Needed: the contact rod by which a surge arrester plugs into a 200 A loadbreak bushing. Measure from the face of the copper lug that it screws into.
- Lug: 3/8-16 UNC, with room for 15 mm of thread; the rod seats on a shoulder and is tightened to 10 N m.
- Bushing: its spring fingers grip a diameter of 12.7 mm.
- Free end: an insulating nose, 52 mm long and 12.7 mm across, butts on it, its tip 143 mm from the lug. The nose is held by a 6 mm pin with an M6 thread that goes 22 mm into the rod.
- The rod lies deep in a rubber socket, so a tool reaches it only from the free end, before the nose goes on. The fingers must find no flats on it.
- A fault sends 10 kA through it for 0.17 s.
- Output is 20,000 a year.

The nose takes 52 of the 143 mm, which leaves 91 mm of copper past the shoulder. It is drawn bar, turned and then tinned for the contact.

The tool's hold has to be inside. A hexagon socket for a 6 mm key is broached 8 mm deep into the free end, on a 6.2 mm pilot 10 mm deep. The M6 thread starts behind it, so one hole serves first the key and then the pin. Round the socket about 94 mm² of copper remains.

The smallest section is the 7.4 mm relief behind the outer thread, 43 mm². There 10 kA for 0.17 s adds about 50 K. The 10 N m pulls it with about 5.2 kN, or 122 MPa, which hard-drawn copper takes. The relief lets the thread run out, so that the shoulder closes flat on the lug.

The part in FreeCAD (millimetres):

```python
"""Probe. Along z, the shoulder at 0 and the thread below it."""

import math

import FreeCAD as App
import Part
from FreeCAD import Vector

LUG_FLATS = 24
TAP_PAST = 3
DRILL_PAST = 3
PROBE_D = 12.7
PROBE_TIP_X = -155
FOLLOWER_L = 52
THREAD_D = 9.525
THREAD_L = 15
RELIEF_D = 7.4
RELIEF_L = 3.15
SEAT_X = -LUG_FLATS / 2
PROBE_L = SEAT_X - PROBE_TIP_X - FOLLOWER_L
KEY_FLATS, KEY_L, KEY_PILOT_D, KEY_PILOT_L = 6.1, 8, 6.2, 10  # socket for the 6 mm key that tightens the probe to 10 N m
PIN_D = 6
PIN_PITCH = 1
PIN_GRIP = 22
THREAD_LEAD = 1.2


def turned(points):
    """The solid of an outline in the XZ plane, turned about the axis."""
    outline = [Vector(r, 0, z) for r, z in points]
    face = Part.Face(Part.makePolygon(outline + outline[:1]))
    return face.revolve(Vector(0, 0, 0), Vector(0, 0, 1), 360)


def rod(d, z0, z1):
    return Part.makeCylinder(d / 2, z1 - z0, Vector(0, 0, z0))


def blind_thread(d, drill, screw_l):
    """The room of a tapped hole, from z = 0 down, for a screw that goes in by screw_l."""
    return rod(d, -screw_l - TAP_PAST, 0).fuse(rod(drill, -screw_l - TAP_PAST - DRILL_PAST, 0)).removeSplitter()


def threaded_end(d, relief_d, length):
    """(r, z) from a thread's tip, at z = -length, through its relief to the shoulder at 0."""
    return [(d / 2 - THREAD_LEAD, -length), (d / 2, THREAD_LEAD - length), (d / 2, -RELIEF_L), (relief_d / 2, -RELIEF_L), (relief_d / 2, 0)]


probe = turned([(0, -THREAD_L), *threaded_end(THREAD_D, RELIEF_D, THREAD_L), (PROBE_D / 2, 0), (PROBE_D / 2, PROBE_L), (0, PROBE_L)])
probe = probe.cut(blind_thread(PIN_D, PIN_D - PIN_PITCH, PIN_GRIP).translated(Vector(0, 0, PROBE_L)))
probe = probe.cut(rod(KEY_PILOT_D, PROBE_L - KEY_PILOT_L, PROBE_L))

key_r = KEY_FLATS / 2 / math.cos(math.radians(30))
corners = [Vector(key_r * math.cos(math.radians(a)), key_r * math.sin(math.radians(a)), PROBE_L) for a in range(0, 360, 60)]
socket = Part.Face(Part.makePolygon(corners + corners[:1])).extrude(Vector(0, 0, -KEY_L))
probe = probe.cut(socket).removeSplitter()

result = probe
Part.show(result)
```
